A signal module on a robot tool changer needs a rear half that covers nine soldered wires and holds a D-sub plug. The datum is the middle of the module's lower front edge, Y up and Z to the tool. In front sits a contact carrier, 30.5 x 22 mm, from Z = 0 to -4, with 1.2 mm solder tails reaching Z = -6.6, 3.5 mm apart in centred rows of four at Y = 5.5 and five at Y = 10.5. From Y = 17.6 up, its back is cut away to Z = -1.5, 19.7 mm wide, for the plug's rear shell. Behind, the changer's plate offers a seat at Z = -8 up to its top edge at Y = 10; above that edge the space is free. The plug's flange lies on top at Y = 22, centred at Z = -7 and 12.5 mm wide. Its rear shell is 19.3 x 10.7 mm, its solder cups reach down to Y = 15, and two M2.6 posts, 25 mm apart, enter by 5.3 mm and take the pull of the cable. M3 screws pass through at X = ±12.5, Y = 5.5, and 1.5 mm pins at (±12.5, 14.5) and (±7.5, 7.5) join the halves. 400 a year.

The soldering is done before this half goes on, so it can be acetal, which insulates, mills cleanly and holds a thread. Four hundred a year don't pay for a mould.

The outline follows the carrier. The back is stepped: below Y = 10.2 it ends at Z = -8 and rests on the plate, and above that it runs on to Z = -14, passing over the plate's top edge with 0.2 mm to spare. That depth makes room for the plug, whose shell needs a well 19.7 mm wide down to Z = -12.5. The well starts at Y = 11.2, so the leads have space below the cups. In front of the plate only a shallow duct to Z = -7 fits, just clear of the tails and with a 1 mm floor. The post holes have 5.4 mm of M2.6 thread, so the studs, which enter by 5.3 mm, hold over two diameters. They are drilled only 6 mm deep and cut with a bottoming tap. At 7 mm the drill's point would end at Y = 14.6 and break by 0.65 mm into the upper pin holes, whose tops are at Y = 15.25; now it ends at Y = 15.6, which leaves 0.35 mm between the holes.

The model, in CadQuery:

```python
"""Connector housing."""

from math import radians, tan
import cadquery as cq

RECESS_DEPTH = 8
POST_TAP = (2.6, 0.45, 5.4, 6)  # for a bottoming tap: the drill's point stays clear of the upper pin holes
DRILL_POINT = 140
MODULE_W = 30.5
MODULE_H = 22
MODULE_R = 1
FRONT_T, MODULE_T, MODULE_STEP_Y = 4, 14, 10.2
MODULE_SCREW_X = 12.5
MODULE_SCREW_Y = 5.5
MODULE_SCREW_D = 3.2
SPRING_PIN_D, SPRING_PIN_AT = 1.5, ((12.5, 14.5), (7.5, 7.5))
WELL_W = 19.7
WELL_R = 1.2
WELL_BACK = (11.2, -12.5)
DUCT_W, DUCT_Y, DUCT_Z = 12.2, (4.2, 9.2), -7  # room for the solder tails
DSUB_POST_X = 12.5
DSUB_Z = -MODULE_T / 2
SIDES = (-1, 1)
MODULE_SCREWS = [(side * MODULE_SCREW_X, MODULE_SCREW_Y) for side in SIDES]
SPRING_PINS = [(side * x, y) for x, y in SPRING_PIN_AT for side in SIDES]


def point_of(d, angle=DRILL_POINT):
    """Length of a drill's point."""
    return d / 2 / tan(radians(angle / 2))


def tap_drill(tap):
    return round(tap[0] - tap[1] + 0.01, 1)


def tapped(tap):
    """A blind tapped hole from y = 0 down."""
    d, _, length, depth = tap
    core = tap_drill(tap)
    return (
        cq.Workplane("XY")
        .polyline([(0, 0), (d / 2, 0), (d / 2, -length), (core / 2, -length), (core / 2, -depth), (0, -depth - point_of(core))])
        .close()
        .revolve(360, (0, 0), (0, 1))
    )


def block(width, low, radius, back):
    """A block from the joint to z = back and from y = low to the top, its lower corners rounded."""
    return (
        cq.Workplane("XY", origin=(0, low, back))
        .box(width, MODULE_H - low, -FRONT_T - back, centered=(True, False, False))
        .edges("|Z and <Y")
        .fillet(radius)
    )


step = cq.Workplane("XY", origin=(0, MODULE_STEP_Y - MODULE_H, -RECESS_DEPTH - MODULE_T)).box(
    2 * MODULE_W, MODULE_H, MODULE_T, centered=(True, False, False)
)

# The room behind the contact carrier, open towards the D-sub.
wiring = block(DUCT_W, DUCT_Y[0], WELL_R, DUCT_Z).union(block(WELL_W, DUCT_Y[1], WELL_R, DUCT_Z))
well = block(WELL_W, WELL_BACK[0], WELL_R, WELL_BACK[1])

housing = (
    block(MODULE_W, 0, MODULE_R, -MODULE_T)
    .cut(step)
    .cut(wiring)
    .cut(well)
    .copyWorkplane(cq.Workplane("XY"))
    .pushPoints(MODULE_SCREWS)
    .hole(MODULE_SCREW_D, MODULE_T)
    .copyWorkplane(cq.Workplane("XY"))
    .pushPoints(SPRING_PINS)
    .hole(SPRING_PIN_D, MODULE_T)
)

post_tap = tapped(POST_TAP)
for side in SIDES:
    housing = housing.cut(post_tap.translate((side * DSUB_POST_X, MODULE_H, DSUB_Z)))

result = housing
```
